Rain and sweat must not enter a wearable robot's knee between its round metal motor cap and the printed cover that surrounds it. The cap's flat end face is 64 mm across with a 0.4 mm edge break; the cover has a 64.6 mm bore and, 1.4 mm in front of that face, an inward lip with a 57 mm opening through which the cap stays visible. The cover is only 1.5 mm thick and held by four small screws, so the seal must close the gap with little force, take up printing tolerance and survive removal of the cover for service; 200 are needed a year.

The gap is a flat ring between a metal face and a thin printed lip. A rubber ring would push hard on that lip, so I use soft closed-cell foam, which doesn't soak up water.

The sheet is 2 mm thick and closes to 1.4 mm, a squeeze of 30%. If printing opens the gap by 0.3 mm, 15% is left.

The ring is 64 mm outside, so it drops into the 64.6 mm bore without buckling. Its 57 mm bore is flush with the lip's opening, so no foam shows over the cap. On the cap's face, inside its edge break, that leaves a sealing width of 3.1 mm.

The shape is two circles in a flat sheet and is die-cut in one stroke. The ring is glued to the cover's lip, so it comes away with the cover and goes back in the same place.

The part in CadQuery (millimetres):

```python
"""Cap gasket."""

import cadquery as cq

CAP_D = 64
BEZEL_BORE = 57
CAP_GASKET_T = 2

gasket = (
    cq.Workplane("XY")
    .circle(CAP_D / 2)
    .circle(BEZEL_BORE / 2)
    .extrude(CAP_GASKET_T)
)

result = gasket
```
